- Job: join two holding magnets to the disc under a robot arm. Three such parts close a triangle round the arm's axis.
- Datum: arm axis and table top; 0° is the middle of this part.
- Magnets: blocks 64 mm wide and 45 mm high, centred 118 mm from the axis at +60° and −60°. The flank facing this part has two M5 threads, at radii 102 and 134 mm, 13 mm up.
- Disc: an insulating sheet under it has its lower face 65 mm up. Two M6 screws come from below, 48 mm out and 28 mm to each side, in insulating bushes 8 mm in diameter and 3.5 mm long.
- Only the magnets may touch the table.
- Load: up to 2,070 N vertically at the two M6 screws together; up to 1,130 N vertically and 325 N sideways at each magnet.
- Spatter and damp; carried by hand.
- 4,500 a year.

The part must link two flanks, each 60° off its middle, to a level face above. One folded strip does that: a wall, two ears along the magnets and a shelf under the disc. That is one laser blank of S235 and three bends, with no weld to distort it. Zinc protects it.

The shelf works as a short cantilever. Its screws sit 23 mm from the middle of the wall, so 2,070 N on a shelf 88 mm wide and 4 mm thick gives 2,070 × 23 / 235 = 203 MPa, under the steel's 235 but with little in hand. Four millimetres also leaves the 3.5 mm bushes short of the upper face, so the shelf is clamped and not the bush.

The shelf holes are 8.8 mm and the ear holes 5.8 mm, which lets the triangle settle on three magnets before tightening. The lower edge stays 4 mm off the table. A 52 × 27 mm slot opens the wall.

The laser leaves cut edges square, and sharp enough to cut the hands that carry the base. So the blank's outline and its slot are rounded by 0.5 mm on both faces, before the part is bent and zinc-plated. The six screw holes are only deburred: an M5 head, 8.5 mm across, overlaps its 5.8 mm hole by 1.35 mm all round, and 0.5 mm off the hole's edge would take over a third of that.

CAD program (build123d, mm):

```python
"""Side plate."""

from math import cos, radians, sin
from types import SimpleNamespace as Sizes
from build123d import *

LEAD_IN = 0.4
BASE_TOP = 78
DISC = 12
SIDE_X, SIDE_SHEET, SIDE_BEND, SIDE_LOW, SIDE_HIGH, EAR_ANGLE = 73, 4, 4, 4, 56, 30
WINDOW, WINDOW_HIGH, WINDOW_Z = 52, 27, 32
SHELF, SHELF_X, SHELF_HOLE, SHELF_BORE, EAR_BORE = 88, 38, (48, 28), 8.8, 5.8
INSULATOR = 1
SHELF_TOP = BASE_TOP - DISC - INSULATOR
MAGNET_R = 118
MAGNET_DEEP = 46
MAGNET_WIDE = 64
MAGNET_HOLES = 32
MAGNET_HOLE_Z = 13


def polar(r, angle):
    return r * cos(radians(angle)), r * sin(radians(angle))


def ring_of(circle, count, start=0):
    return [polar(circle / 2, start + 360 * k / count) for k in range(count)]


def up(z):
    return Pos(0, 0, z)


def rod(d, z0, z1, mode=Mode.ADD):
    with Locations((0, 0, (z0 + z1) / 2)):
        Cylinder(d / 2, abs(z1 - z0), mode=mode)


def holes(face, spots, d, depth, through=True, bore=None, sink=0, ream=False):
    """Holes that go into a face against its z. bore: a counterbore's diameter and depth; sink: a countersink's diameter."""
    return Sizes(face=face, spots=spots, d=d, depth=depth, through=through, bore=bore, sink=sink or ream * (d + 0.6), ream=ream, thread=0)


def drill(*patterns):
    for p in patterns:
        mouth = (p.thread, p.thread_depth) if p.thread else p.bore
        with Locations(p.face), Locations(*p.spots):
            if mouth:
                rod(mouth[0], -mouth[1], 0, Mode.SUBTRACT)
            if not (p.thread and p.through):
                rod(p.d, -p.depth, 0, Mode.SUBTRACT)
            if p.sink:
                Cone(p.d / 2 - LEAD_IN, p.sink / 2, (p.sink - p.d) / 2 + LEAD_IN, align=(Align.CENTER, Align.CENTER, Align.MAX), mode=Mode.SUBTRACT)


def side_half():
    """Half the length of a side plate's outer face, to where the ear's outer face meets it."""
    return (SIDE_X * sin(radians(60)) - MAGNET_WIDE / 2 - SIDE_SHEET) / cos(radians(60))


def ear_length():
    return MAGNET_R + MAGNET_DEEP / 2 - SIDE_X * cos(radians(60)) - side_half() * sin(radians(60))


def shelf_spots():
    return [(SHELF_HOLE[0], side * SHELF_HOLE[1]) for side in (1, -1)]


# Shop note: round the flat blank's outline and slot by 0.5 mm on both faces, and only deburr the holes. The model keeps its edges square, so that it unfolds.
top, (dx, dy) = SHELF_TOP, polar(ear_length(), 90 - EAR_ANGLE)
with BuildPart() as plate:
    with BuildSketch(Plane.XY.offset(SIDE_LOW)):
        with BuildLine():
            FilletPolyline((SIDE_X + dx, -side_half() - dy), (SIDE_X, -side_half()), (SIDE_X, side_half()), (SIDE_X + dx, side_half() + dy), radius=SIDE_BEND)
            offset(amount=SIDE_SHEET, side=Side.LEFT)
        make_face()
    extrude(amount=SIDE_HIGH - SIDE_LOW)
    with BuildSketch(Plane.XZ) as shelf:
        Polygon((SIDE_X - SIDE_SHEET, SIDE_HIGH), (SIDE_X, SIDE_HIGH), (SIDE_X, top), (SHELF_X, top), (SHELF_X, top - SIDE_SHEET), (SIDE_X - SIDE_SHEET, top - SIDE_SHEET), align=None)
        fillet(shelf.vertices().sort_by_distance((SIDE_X, top))[0], SIDE_BEND + SIDE_SHEET)
        fillet(shelf.vertices().sort_by_distance((SIDE_X - SIDE_SHEET, top - SIDE_SHEET))[0], SIDE_BEND)
    extrude(amount=SHELF / 2, both=True)
    with BuildSketch(Plane.YZ.offset(SIDE_X)), Locations((0, WINDOW_Z)):
        SlotOverall(WINDOW, WINDOW_HIGH)
    extrude(amount=-SIDE_SHEET, mode=Mode.SUBTRACT)
    drill(holes(up(top), shelf_spots(), SHELF_BORE, SIDE_SHEET))
    for side in (1, -1):
        ear = Rot(0, 0, 60 * side) * Pos(MAGNET_R, -side * (MAGNET_WIDE / 2 + SIDE_SHEET), MAGNET_HOLE_Z) * Rot(90 * side, 0, 0)
        drill(holes(ear, ring_of(MAGNET_HOLES, 2), EAR_BORE, SIDE_SHEET))

result = plate.part
```
